Design the ring that stretches a microfibre cloth under the wheel of a window cleaning robot. Users pull it off by hand to wash the cloth. Origin: wheel axis, z from the glass.

- The cloth is 4 mm thick, fits a rim of 140 mm, and its elastic hem closes at 53.5 mm radius on top.
- The wheel's rim has a radius of 49.25 mm and stands from z = 11.6 to 17.9. Six lugs, each 29.4° wide, stand out from it by 1.2 mm.
- Each lug has a notch 7.5 mm wide with its floor at z = 16.4.
- A soft seal under the wheel pushes the ring away with up to 25 N and needs a flat face at z = 11.3, from 45.5 mm outward. Under the middle of each lug it has a tongue 7.3 mm wide that reaches out to 51.2 mm radius and can shut an opening in that face.
- The wheel turns the ring with up to 2.1 N m, both ways.
- Water and mild detergent, 0 to 40 °C.
- The tool should need no side slides.
- 120,000 a year.

Latches that bend at every wash suggest acetal, which is springy and ignores water. The ring is injection moulded.

A collar 6.9 mm high surrounds the wheel with 0.25 mm of play. Its six bays take the lugs, so torque never reaches the latches: 2.1 N m / 50 mm = 42 N, about 7 N per lug. Between slits in each bay stands a latch 5.5 mm wide with a 0.6 mm barb. The barb's underside slopes by 10°, so it holds against the seal yet lets go when the ring is peeled off, one latch after the other. At about 0.9 mm thick at the foot, a latch strains by 1.5 x 0.9 x 0.6/5.3² = 3%.

A window through the flange under each latch lets the core form the barb in a straight pull, without slides. At the seal's face it is 6.5 mm wide and ends at 51.1 mm radius, so the seal's tongue shuts it.

The flange is 1.9 mm thick, and 24 ribs below it press the cloth on the glass. Ninety fine grooves round the 140 mm rim keep the cloth from slipping.

CAD program (build123d, mm):

```python
"""Cleaning ring."""

import math
from functools import cache
from build123d import *

DRAFT = 1
CLOTH_T = 4
HEM_R = 53.5
RING_R, RIM_W, RIM_TOP_Z, RIM_GROOVES = 70, 3, 8, 90
RING_BORE_R, FLANGE_Z, FLANGE_T, RING_RIBS, RIB_T = 45.5, 11.3, 1.9, 24, 1.3
COLLAR_R, COLLAR_T, COLLAR_TOP_Z, COLLAR_STEP, BAY_ANGLE = 49.5, 1.4, 18.2, 1.2, 30
LATCHES, LATCH_W, LATCH_THINNING, SLIT_W, BARB = 6, 5.5, 0.2, 1.1, 0.6
WHEEL_PLAY = 0.25
COLLAR_LEAD_IN = 0.7
WHEEL_R = COLLAR_R - WHEEL_PLAY
CATCH_Z = 16.4
SIDES = (-1, 1)
CUT, KEEP = Mode.SUBTRACT, Mode.INTERSECT


def tan(angle):
    return math.tan(math.radians(angle))


def polar(r, angle):
    return r * math.cos(math.radians(angle)), r * math.sin(math.radians(angle))


def drafted(outline, z0, z1, lean=DRAFT):
    """The outline at z0, narrowing toward z1."""
    solids = []
    for face in outline.faces():
        prism = Solid.extrude(face.moved(Pos(0, 0, z0)), (0, 0, z1 - z0))
        sides = [f for f in prism.faces() if abs(f.normal_at().Z) < 0.5]
        solids.append(prism.draft(sides, Plane((0, 0, z0), z_dir=(0, 0, z1 - z0)), lean) if lean else prism)
    return solids


def posts(places, d, z0, z1, lean=DRAFT):
    """Round bosses or core pins, d across at z0 and narrowing toward z1."""
    high = abs(z1 - z0)
    planes = [Plane((p[0], p[1], z0), z_dir=(0, 0, z1 - z0)) for p in places]
    return [Solid.make_cone(d / 2, d / 2 - high * tan(lean), high, p) if lean else Solid.make_cylinder(d / 2, high, p) for p in planes]


def ribs(lines, t, root, tip):
    """Straight ribs, t thick at their tips."""
    with BuildSketch() as plan:
        for a, b in lines:
            with Locations(Pos((a[0] + b[0]) / 2, (a[1] + b[1]) / 2) * Rot(0, 0, math.degrees(math.atan2(b[1] - a[1], b[0] - a[0])))):
                Rectangle(math.dist(a, b), t)
    return drafted(plan.sketch, tip, root, -0.6)


def section(profile):
    """An upright face from its corners (x, z); a third number rounds that corner."""
    with BuildSketch() as outline:
        Polygon(*[p[:2] for p in profile], align=None)
        for p in profile:
            if len(p) == 3:
                fillet(outline.vertices().sort_by_distance(p[:2])[0], p[2])
    return outline.sketch.face().rotate(Axis.X, 90)


def turned(*profile, angle=360):
    """A ring or a sector about z from its section (r, z)."""
    return Solid.revolve(section(profile).rotate(Axis.Z, -angle / 2), angle, Axis.Z)


def fin(profile, t, root, tip):
    """A radial rib with that outline (r, z), t thick at its tip."""
    reach = [p[0] for p in profile]
    blade = ribs([((min(reach) - 1, 0), (max(reach) + 1, 0))], t, root, tip)[0]
    return blade & Solid.extrude(section(profile).moved(Pos(0, -2 * t)), (0, 4 * t, 0))


def panel(x, y, r=0):
    """A rectangle between two x and two y."""
    with BuildSketch() as plan:
        with Locations((sum(x) / 2, sum(y) / 2)):
            Rectangle(abs(x[1] - x[0]), abs(y[1] - y[0]))
        if r:
            fillet(plan.vertices(), r)
    return plan.sketch


def around(solid, count, start=0):
    return [solid.rotate(Axis.Z, start + k * 360 / count) for k in range(count)]


def rim_plan(grow):
    """The wheel's rim with its six driving lugs, grown outward."""
    r = WHEEL_R + grow
    lug_angle = BAY_ANGLE - 2 * math.degrees((WHEEL_PLAY - grow) / WHEEL_R)
    with BuildSketch() as lug:
        with Locations(Rot(0, 0, 180)):
            Circle(r + COLLAR_STEP)
        Polygon((0, 0), polar(2 * r, -lug_angle / 2), polar(2 * r, lug_angle / 2), align=None, mode=KEEP)
    with BuildSketch() as plan:
        Circle(r)
        with PolarLocations(0, LATCHES):
            add(lug.sketch)
    return plan.sketch


def latch_window():
    """The steel that rises through the flange to form a latch's hook."""
    r = COLLAR_R + COLLAR_STEP
    return drafted(panel((RING_BORE_R - 3, r + 0.75), (-LATCH_W / 2 - 0.9, LATCH_W / 2 + 0.9)), CLOTH_T, CATCH_Z + 0.6, 3)[0]


@cache
def make_ring():
    r, hook_z, foot = COLLAR_R + COLLAR_STEP, CATCH_Z + 0.1, HEM_R - 1
    rim, barb = RING_R - RIM_W, r - WHEEL_PLAY - BARB
    with BuildPart() as ring:
        add(turned((RING_BORE_R, FLANGE_Z), (foot, FLANGE_Z), (RING_R - 1, RIM_TOP_Z), (RING_R, RIM_TOP_Z - 1), (RING_R - 0.1, CLOTH_T + 0.4), (RING_R - 0.5, CLOTH_T),
                   (RING_R - 1.1, CLOTH_T), (RING_R - 1.15, CLOTH_T + 1), (rim + 0.95, CLOTH_T + 1), (rim + 0.9, CLOTH_T), (rim, CLOTH_T),
                   (rim - 0.1, RIM_TOP_Z - FLANGE_T + 0.4), (foot, FLANGE_Z - FLANGE_T), (RING_BORE_R, FLANGE_Z - FLANGE_T)))
        web = [(RING_BORE_R + 0.35, CLOTH_T), (rim + 0.4, CLOTH_T), (rim + 0.4, RIM_TOP_Z - 0.6), (foot, FLANGE_Z - 0.8), (RING_BORE_R + 0.2, FLANGE_Z - 0.8)]
        add(around(fin(web, RIB_T - 0.1, FLANGE_Z, CLOTH_T), RING_RIBS))
        add(drafted(rim_plan(WHEEL_PLAY + COLLAR_T + 0.1), FLANGE_Z, COLLAR_TOP_Z, 0.6))
        add(drafted(rim_plan(WHEEL_PLAY), FLANGE_Z, COLLAR_TOP_Z, -0.6), mode=CUT)
        add(drafted(rim_plan(WHEEL_PLAY + COLLAR_LEAD_IN), COLLAR_TOP_Z, COLLAR_TOP_Z - COLLAR_LEAD_IN, 45), mode=CUT)
        add(around(latch_window(), LATCHES), mode=CUT)
        hook = turned((r + 0.3, hook_z), (r - WHEEL_PLAY, hook_z), (barb, hook_z + BARB * tan(10)), (barb, hook_z + 0.35), (r + 0.1, COLLAR_TOP_Z), (r + 1, COLLAR_TOP_Z), angle=math.degrees((LATCH_W + 0.4) / r))
        add(around(hook, LATCHES))
        for s in SIDES:
            add(around(ribs([((r - 2, s * (LATCH_W + SLIT_W) / 2), (r + 3, s * (LATCH_W + SLIT_W) / 2))], SLIT_W, COLLAR_TOP_Z + 1, FLANGE_Z)[0], LATCHES), mode=CUT)
        back = r + COLLAR_T + 0.1 - LATCH_THINNING
        add(around(turned((back, FLANGE_Z), (r + 3, FLANGE_Z), (r + 3, COLLAR_TOP_Z), (back - 0.1, COLLAR_TOP_Z), angle=math.degrees((LATCH_W + SLIT_W) / r)), LATCHES), mode=CUT)
        add(around(posts([(RING_R + 0.15, 0)], 1, CLOTH_T - 0.5, RIM_TOP_Z, 2)[0], RIM_GROOVES, 2), mode=CUT)  # they grip the cloth
    return ring.part


result = make_ring()
```
